This plate closes the underside of a welded grab frame and ties its two sides together. We need 240 a year.

Measure from the line through the two jaw pivots, midway between them.
- The frame sides are parallel, with inner faces 364 mm apart. Their lower edges lie 71 mm below the line at the middle and 83 mm below it at 195 mm to each side. The plate joins both along its length.
- Two moving links pass above it, 116 mm either side of the frame's centreline. At 195 mm to the left, their lower edges come down to 73 mm below the line.
- The jaws swing to within 210 mm of the middle.
- It carries up to 290 kN of pull along the frame, and knocks from stones below.
- Leave as much room for the load underneath as you can.
- Outdoor use.

The plate has to clear the links at its ends but stay high in the middle. A flat plate with its top 66 mm below the pivots would foul the links by 7 mm. A flat one set low enough would take 12 mm of load room at the middle.

One 7° bend across the middle settles it. The ends drop 12 mm, which leaves about 5 mm under the links. The bend follows the sides' lower edges, so both long welds have an edge to run along.

S355 welds easily to the frame. At 10 mm thick and 364 mm wide, 290 kN gives 80 MPa. The plate is laser cut as a rectangle and bent once on the brake, with a 25 mm inside radius. Each half is 195 mm long, so the ends stay 15 mm clear of the jaws.

CAD program (CadQuery, mm):

```python
"""Belly plate, drawn upside down with its left half level.

The origin is where the two halves of the top face meet, at the middle of the bend.
In the frame that point lies 66 mm below the line through the pivots. The plate is
turned over there and tilted 3.5 degrees, so that both ends drop alike.
"""

from math import cos, radians, sin, tan
import cadquery as cq


def polar(r, angle):
    return r * cos(radians(angle)), r * sin(radians(angle))


FRAME_HALF = 182
BELLY_HALF = 195
BELLY_T = 10
BELLY_BEND = 7
BELLY_R = 25

tip, lift = polar(BELLY_HALF, BELLY_BEND), polar(BELLY_T, 90 + BELLY_BEND)
crease = -BELLY_T * tan(radians(BELLY_BEND / 2))

belly = (
    cq.Workplane("XZ")
    .polyline([(-BELLY_HALF, 0), (0, 0), tip, (tip[0] + lift[0], tip[1] + lift[1]),
               (crease, BELLY_T), (-BELLY_HALF, BELLY_T)])
    .close()
    .extrude(FRAME_HALF, both=True)
    .edges(cq.selectors.NearestToPointSelector((0, 0, 0)))
    .fillet(BELLY_R + BELLY_T)
    .edges(cq.selectors.NearestToPointSelector((crease, 0, BELLY_T)))
    .fillet(BELLY_R)
)

result = belly
```
